Between a humanoid's pelvis and leg, this part swings about the hip's pitch axis (x, outward) and carries the drive for the roll axis (y, backward); both cross at the datum. At x = -43 it meets a pulley with six M4 holes and two 4 mm dowel holes on a 28 mm circle (on the left hip the dowels' line leans 35 degrees forward from the vertical, and the screws lie 40 and 90 degrees to each side of each dowel), and must hold the 40 mm inner ring of the pelvis's bearing there; a fixed ring, 49 mm inside, reaches out to x = -41. The drive, 60 mm across, bears at y = -24 with eight M3 screws on a 54 mm circle; its 42 mm bearing stands 2 mm forward of that, and the leg's cheek turns in front of y = -31. An angle sensor, 4.8 mm wide, lies beside the drive's hub from x = 19.5 outward, between y = -27.2 and -29.8, and its lead leaves outward. A clip for the drive's cables takes an M2.5 screw in the upper edge, at x = -34 and y = -14. Peak torques are 46 N m in pitch and 37 about roll and about the vertical, and one form must serve both hips, turned half round about y; ten are needed a year.

Two faces at right angles must stay true to each other under reversing torque, so I mill one L from 7075 plate and avoid a bolted corner.

Both walls are 6 mm. The side wall starts at x = -31, 1 mm clear of the drive, and is 48 mm high. The leg's 37 N m about the vertical bends it across its thickness: 37,000 / (48 x 6 x 6 / 6) = 128 MPa. That suits 7075, which yields above 400 even in thick plate.

A 43 mm boss runs in to x = -43, passes the fixed ring by 3 mm all round, and presses on the bearing's inner ring only. It has six M4 threads and two dowel seats. The dowels could take the pitch torque alone: 46 / 0.028 = 1.6 kN each.

The front wall ends at y = -30, 1 mm behind the cheek, so the drive's screw heads are sunk in it. A groove there takes the angle sensor. The top and bottom edges each have a cable clip's thread, because the right bracket is a left one turned over.

The model, in CadQuery:

```python
"""Hip bracket."""

import math
import cadquery as cq

HIP_X = 63
DOWEL_FIT = 0.02  # the reamer for a pressed m6 dowel is so much under its size
LEAD_IN = 0.3
THREADS = {2.5: (0.45, 2.9, 4.5, 2), 3: (0.5, 3.4, 5.5, 2.5)}  # pitch, clear, head, key
BEARINGS = {"6806": (30, 42, 7), "6808": (40, 52, 7)}  # bore, outside, width
LARGE_D, LARGE_CIRCLE, LARGE_BOLTS, LARGE_BEARING = 60, 54, 8, "6806"  # size 17 flat strain wave set
WALL = 6
BEARING_TOP = 2
SENSOR_Z, SENSOR_W = 3.2, 5  # the hub sensor's groove in the link's wall
PELVIS_OUT = 20
HIP_BEARING = "6808"
HIP_ROLL_FACE = -24
BRACKET_IN, BRACKET_HALF = -31, 24
TRUNNION_X = PELVIS_OUT - HIP_X
TRUNNION_CLOCK = -35  # the hip's pulley is turned so far, to keep both ropes on its rim over the whole range
PILLAR_STUD = 5  # a hole for a clip takes a pillar's stud, or the shorter thread of the clip's own screw


def polar(r, angle):
    return r * math.cos(math.radians(angle)), r * math.sin(math.radians(angle))


def make_clip_hole():
    """The blind tapped hole for a clip, with room for the tap's lead."""
    d, pitch = 2.5, THREADS[2.5][0]
    thread_end = -PILLAR_STUD - 1.6 * pitch
    floor = thread_end - 1.6 * pitch
    core = (d - pitch) / 2
    return (
        cq.Workplane("XZ", origin=(BRACKET_IN - WALL / 2, -14, BRACKET_HALF))
        .polyline([
            (0, 0), (d / 2, 0), (d / 2, thread_end), (core, thread_end),
            (core, floor), (0, floor - core * math.tan(math.radians(20))),
        ])
        .close()
        .revolve(360, (0, 0), (0, 1))
    )


def make_hip_bracket():
    front, seat = HIP_ROLL_FACE - WALL, BEARINGS[HIP_BEARING][0]

    # the side wall
    side = (
        cq.Workplane("YZ", origin=(BRACKET_IN - WALL, 0, 0))
        .moveTo(front, -BRACKET_HALF)
        .lineTo(0, -BRACKET_HALF)
        .threePointArc((BRACKET_HALF, 0), (0, BRACKET_HALF))
        .lineTo(front, BRACKET_HALF)
        .close()
        .extrude(WALL)
    )

    # the front wall, its slanting edges tangent to the round end
    r = LARGE_D / 2 + 1
    tangent = math.degrees(
        math.atan2(BRACKET_HALF, -BRACKET_IN) - math.acos(-r / math.hypot(BRACKET_IN, BRACKET_HALF))
    )
    face = (
        cq.Workplane("XZ", origin=(0, HIP_ROLL_FACE, 0))
        .moveTo(BRACKET_IN, -BRACKET_HALF)
        .lineTo(*polar(r, tangent))
        .threePointArc((r, 0), polar(r, -tangent))
        .lineTo(BRACKET_IN, BRACKET_HALF)
        .close()
        .extrude(WALL)
    )

    trunnion = (
        cq.Workplane("YZ", origin=(TRUNNION_X, 0, 0))
        .circle((seat + 3) / 2)
        .extrude(BRACKET_IN - WALL - TRUNNION_X)
    )
    body = side.union(face).union(trunnion)

    # the register for the output bearing, and the way for the hub
    outside = BEARINGS[LARGE_BEARING][1]
    roll = cq.Workplane("XZ", origin=(0, HIP_ROLL_FACE, 0))
    body = (
        body.cut(roll.circle((outside - 3) / 2).extrude(WALL))
        .cut(roll.circle(outside / 2).extrude(BEARING_TOP + 0.1))
        .edges(cq.selectors.NearestToPointSelector((0, HIP_ROLL_FACE, 0)))
        .chamfer(LEAD_IN)
    )

    # the bolt circle
    _, clear, head, _ = THREADS[3]
    body = (
        body.copyWorkplane(cq.Workplane("XZ", origin=(0, front, 0)))
        .polarArray(LARGE_CIRCLE / 2, 180 / LARGE_BOLTS, 360, LARGE_BOLTS)
        .cboreHole(clear, head + 0.5, 3.2, WALL)
    )

    # the groove for the hub sensor
    body = body.cut(
        cq.Workplane("XZ", origin=(0, HIP_ROLL_FACE - SENSOR_Z, 0))
        .center(18, 0)
        .rect(36, SENSOR_W)
        .extrude(WALL - SENSOR_Z)
    )

    # the trunnion's bore, tapped holes and dowel holes
    end = cq.Workplane(cq.Plane(origin=(TRUNNION_X, 0, 0), xDir=(0, 1, 0), normal=(-1, 0, 0)))
    depth = BRACKET_IN - TRUNNION_X
    screws = [polar(14, TRUNNION_CLOCK + side + angle) for side in (0, 180) for angle in (-50, 0, 50)]
    dowels = [polar(14, TRUNNION_CLOCK + angle) for angle in (90, 270)]
    dowel_d = 4 - DOWEL_FIT
    body = body.copyWorkplane(end).pushPoints([(0, 0)]).hole(16, depth)
    body = body.copyWorkplane(end).pushPoints(screws).hole(4, depth)
    body = body.copyWorkplane(end).pushPoints(dowels).cskHole(dowel_d, dowel_d + 2 * LEAD_IN, 90, 5.5)

    # The bracket serves on both sides, so it has the clip holes of both.
    clip_hole = make_clip_hole()
    return body.cut(clip_hole).cut(clip_hole.mirror("XY"))


result = make_hip_bracket()
```
